A machine cabin has a raised box across its roof, built in two halves that meet at a joint. Each half is covered by two of these pieces, side by side, so 96 are needed a year.

Heights are from the roof sheet's top, depths from the joint:
- A cross tube 60 mm wide runs along the joint, with its top at 233.
- The box's side walls end at the same height. Outside they are 2,050 from the cabin's middle, and their top flange is 60 wide.
- The roof sheet begins at depth 800. From there up to the top, the box is open and must be closed.
- Nobody walks on it. It carries itself and settled dust.
- It is never removed.

Top and front can be one sheet with a single bend. I fold 2 mm DC01 to an L: 802 mm deep over the top and 235 down, so it lies on the cross tube and the side walls, and its lower edge stands on the edge of the roof sheet. No separate front panel or corner seam is left to seal.

Each piece is 2,040 long and starts at the cabin's middle. It ends 10 short of the side wall's outside, and so rests on 50 of its flange, with a ledge for the weld.

Between cross tube and bend the sheet spans about 740. Its own weight, 154 N/m², makes it sag some 4 mm, which nobody sees up there, so it gets no ribs.

The model, in FreeCAD:

```python
"""Lantern cover. z is the height above the floor, with the roof sheet's top at 3607; the joint is at y = 0, and depths run toward -y; x = 0 is the middle of the piece."""

import math

import FreeCAD as App
import Part
from FreeCAD import Vector

ROOF = 3605
LANTERN_TOP = 3840
LANTERN_DEPTH = 800
SHEET = 2
LONGEST_BEND = 2040

x0 = -LONGEST_BEND / 2
top = LANTERN_TOP + SHEET
front = -LANTERN_DEPTH - SHEET
bottom = ROOF + SHEET

# The bend's inside radius is the sheet's thickness
inside = SHEET
outside = inside + SHEET
bend_y = front + outside
bend_z = top - outside


def bend_arc(radius):
    """The quarter circle of the bend, from its top to its front."""
    d = radius * math.sqrt(0.5)
    return Part.Arc(
        Vector(x0, bend_y, bend_z + radius),
        Vector(x0, bend_y - d, bend_z + d),
        Vector(x0, bend_y - radius, bend_z),
    ).toShape()


profile = Part.Wire([
    Part.makeLine(Vector(x0, 0, top), Vector(x0, bend_y, top)),
    bend_arc(outside),
    Part.makeLine(Vector(x0, front, bend_z), Vector(x0, front, bottom)),
    Part.makeLine(Vector(x0, front, bottom), Vector(x0, -LANTERN_DEPTH, bottom)),
    Part.makeLine(Vector(x0, -LANTERN_DEPTH, bottom), Vector(x0, -LANTERN_DEPTH, bend_z)),
    bend_arc(inside),
    Part.makeLine(Vector(x0, bend_y, LANTERN_TOP), Vector(x0, 0, LANTERN_TOP)),
    Part.makeLine(Vector(x0, 0, LANTERN_TOP), Vector(x0, 0, top)),
])
cover = Part.Face(profile).extrude(Vector(LONGEST_BEND, 0, 0))

result = cover
Part.show(result)
```
